The drone stands on four legs of glass-filled nylon and needs something under each. A leg ends in a flat face, 22 mm along the leg's outward direction and 26 mm across, with near-upright sides.

Full, the aircraft weighs 26.5 kg, so 65 N rests on each leg. It lands on tilled soil, where the average pressure must stay under 50 kPa, and on concrete, where it must not slide or knock hard. It tends to tip outward when it touches down with sideways speed.

When the arms are folded, a spray nozzle hangs with its tip about 38 mm outboard of the leg's middle and comes down to 32 mm above the ground; stay below 28 mm there. Expect mud, water, sunlight and crop chemicals. 4,000 a year.

For 50 kPa, 65 N needs at least 1,300 mm². The sole is 52 x 34 mm with 9 mm corners, about 1,700 mm², which gives 38 kPa as long as the toe carries its share.

It is shifted 8 mm outward from the leg. The toe reaches 34 mm from the leg's middle and the heel only 18 mm, so the longer lever lies on the side to which the aircraft tips. A toe as thin as the rest of the sole's rim, 6 mm, would be too limp. It would stand 19.5 mm out from the pocket's wall, and in EPDM with a modulus of about 5 MPa its share of the load, 1.3 N/mm, would bend it up by nearly 8 mm. It would give way when the aircraft tips, and the rest of the sole, about 1,070 mm², would carry nearly everything at up to 61 kPa, which misses the 50 kPa.

So the toe is 20 mm thick, right up to the leg's outer face. That makes its section about 36 times as stiff and still stays below 28 mm. Over the 23 mm from that face to the tip, its share of the load bends and shears it up by about 0.8 mm. Tilled soil gives by more than that, so the toe carries its share and the sole keeps to 38 kPa. If the aircraft tips onto two feet, 130 N at the very tip of a toe would bend it up by about 8 mm: the ground's push then moves in from the tip, but stays outside the leg.

EPDM stands sunlight, water and mud, and grips concrete. It bears water-based sprays too, but oils and the solvents in many concentrates swell it, so such spills must be washed off at once. The foot is pressed from a slug in a simple two-part mould, with 5 degrees of draft on the sole and toe; with much more, the tall toe would end up narrower than the pocket's walls beside it.

A pocket 7 mm deep takes the leg's end, with walls of about 3 mm on three sides and the toe on the fourth, and is glued. So is the toe's face above it, where glue fills the 0.3 mm that the leg's lean leaves at the top. Under the leg 5 mm of rubber remains to soften the knock.

The part in CadQuery (millimetres):

```python
"""Foot. A rubber shoe with a toe that points outward."""

import cadquery as cq

LEG_T = 26
LEG_TOP = 426
LEG_END = 5
LEG_INNER, LEG_OUTER = (252, 282), (292, 304)        # at the top, at the foot
FOOT_L, FOOT_W, FOOT_H, FOOT_TOE = 52, 34, 12, 8
TOE_H = 20                       # the toe backs onto the leg's outer face; a thin one would bend away


def mix(a, b, t):
    return a + (b - a) * t


def outline(length, width, radius):
    """A flat rectangle, its corners rounded."""
    return cq.Sketch().rect(length, width).vertices().fillet(radius)


def brick(x, y, z):
    return (
        cq.Workplane("XY", origin=(x[0], y[0], z[0]))
        .box(x[1] - x[0], y[1] - y[0], z[1] - z[0], centered=False)
    )


def leg_edge(edge, z):
    return mix(*edge, (LEG_TOP - z) / (LEG_TOP - LEG_END))


FOOT_AT = (LEG_INNER[1] + LEG_OUTER[1]) / 2


def foot_skin():
    w = (LEG_OUTER[1] - LEG_INNER[1]) / 2 + 3.5
    leg_face = leg_edge(LEG_OUTER, mix(LEG_END, FOOT_H, 0.5)) - FOOT_AT
    sole = (
        cq.Workplane("XY", origin=(FOOT_TOE, 0, 0))
        .placeSketch(outline(FOOT_L, FOOT_W, 9))
        .extrude(TOE_H, taper=5)
    )
    collar = (
        cq.Workplane("XY", origin=(0, 0, LEG_END))
        .placeSketch(outline(2 * w, LEG_T + 6, 3))
        .extrude(FOOT_H - LEG_END, taper=3)
    )
    return (
        sole
        .cut(brick((-FOOT_L, leg_face), (-FOOT_W, FOOT_W), (LEG_END + 1, TOE_H + 1)))     # only the toe keeps its full height
        .union(collar)
    )


x0, x1 = (leg_edge(edge, mix(LEG_END, FOOT_H, 0.5)) - FOOT_AT for edge in (LEG_INNER, LEG_OUTER))

result = foot_skin().cut(brick((x0, x1), (-LEG_T / 2, LEG_T / 2), (LEG_END, FOOT_H)))
```
